- Front plate of a small air slide: joins the piston rod to the slide and carries the tool.
- Datum: tool face (x 0, rearward), slide centre line (y), base (z), mm.
- Room: y -16.5 to 25.5, z 0 to 23.5, up to 12 thick.
- Slide end: y ±11.8, z 17 to 23.5; two M2.5 threads at y ±5.5, z 20, each with a 3.5 mm spring pin standing out 2.5.
- Rod: 4 mm, axis y 15, z 9.5, with a disc 6.5 across and 2.95 long on its end, and a screw head 4.5 across and 2.5 high in front. It must float at least 0.2 sideways.
- Tool: M4 with 7 mm sleeves at (y, z) -10, 15; 0, 15; 10, 15; 0, 5. Dowels of 5 mm at ±10, 5.
- Loads: 63 N rod thrust; 40 N down on the tool face; about 220 N forward at z 10 as the slide stops with a 250 g tool.
- Quantity: 2,000 a year.

The moving mass should stay low, so this is a 10 mm plate of 6061-T6, milled and anodised.

A T-slot opens at the far edge and takes the rod's disc sideways. It is 7.0 mm wide and 3.0 mm long, which gives 0.25 mm of float across and 0.05 mm along. The 4.5 mm neck behind it leaves a 4.4 mm lip for the return pull. A 5 mm hole from the front passes the rod's screw head, which then keeps the disc from sliding out.

The worst pull comes at the outer stop: 220 N acts 13 mm below the plate's top edge and the slide screws sit 3 mm below it, so the two carry about 950 N together. Tightened to 0.75 N m, each M2.5 clamps with about 1,500 N. Seats for the spring pins locate the plate. Screw heads sink 2.6 mm, leaving the tool face clear.

The part in CadQuery (millimetres):

```python
"""Yoke."""

import cadquery as cq

SCREW_HOLE = 2.7
HEAD_SEAT, HEAD_DEPTH = 5, 2.6
SLEEVE_D = 3.5
SLEEVE_SEAT = 2.6
GRID, TOOL_THREAD, SEAT_D, SEAT_DEPTH = 10, 4, 7, 1.6
NEAR, FAR, TOP = -16.5, 25.5, 23
SHOULDER = [(16.7, TOP), (20.7, 21.5), (FAR, 17)]  # the two facets of the far upper corner
YOKE_T, YOKE_BOTTOM, YOKE_INSET = 10, 0.5, 0.5
YOKE_SEATS = [(-GRID, 15), (0, 15), (GRID, 15), (0, 5)]
YOKE_DOWELS, DOWEL_D = [(-GRID, 5), (GRID, 5)], 5  # for ISO 2338 pins
DOWEL_DEPTH, DOWEL_PILOT = 5, 4.8
YOKE_SCREWS = [(-5.5, 20), (5.5, 20)]
BORE_AT = (15, 9.5)
ROD_D = 4
CUP_D = 6.5
CUP_SLOT = 3
FLOAT = 0.25
CHIP_ROOM = 1
YOKE_OUTLINE = [(NEAR + YOKE_INSET, YOKE_BOTTOM), (FAR - YOKE_INSET, YOKE_BOTTOM), (FAR - YOKE_INSET, SHOULDER[2][1] + YOKE_INSET),
                SHOULDER[1], SHOULDER[0], (NEAR + YOKE_INSET, TOP)]

yoke = (
    cq.Workplane("YZ")
    .polyline(YOKE_OUTLINE).close()
    .extrude(YOKE_T)
    .pushPoints(YOKE_SEATS).circle(TOOL_THREAD / 2).cutThruAll()
    .pushPoints(YOKE_SEATS).circle(SEAT_D / 2).cutBlind(SEAT_DEPTH)
    .pushPoints(YOKE_DOWELS).circle(DOWEL_D / 2).cutBlind(DOWEL_DEPTH)
    .pushPoints(YOKE_DOWELS).circle(DOWEL_PILOT / 2).cutBlind(DOWEL_DEPTH + CHIP_ROOM)
    .pushPoints(YOKE_SCREWS).circle(SCREW_HOLE / 2).cutThruAll()
    .pushPoints(YOKE_SCREWS).circle(HEAD_SEAT / 2).cutBlind(HEAD_DEPTH)
    .pushPoints([BORE_AT]).circle(HEAD_SEAT / 2).cutBlind(HEAD_DEPTH)
    .copyWorkplane(cq.Workplane("YZ", origin=(YOKE_T, 0, 0)))
    .pushPoints(YOKE_SCREWS).circle(SLEEVE_D / 2).cutBlind(-SLEEVE_SEAT)
)

for d, length in ((CUP_D, CUP_SLOT), (ROD_D, YOKE_T - HEAD_DEPTH)):
    width = d + 2 * FLOAT
    slot = (
        cq.Workplane("YZ", origin=(HEAD_DEPTH, 0, 0))
        .center(FAR, BORE_AT[1])
        .slot2D(2 * (FAR - BORE_AT[0]) + width, width)
        .extrude(length)
    )
    yoke = yoke.cut(slot)

result = yoke
```
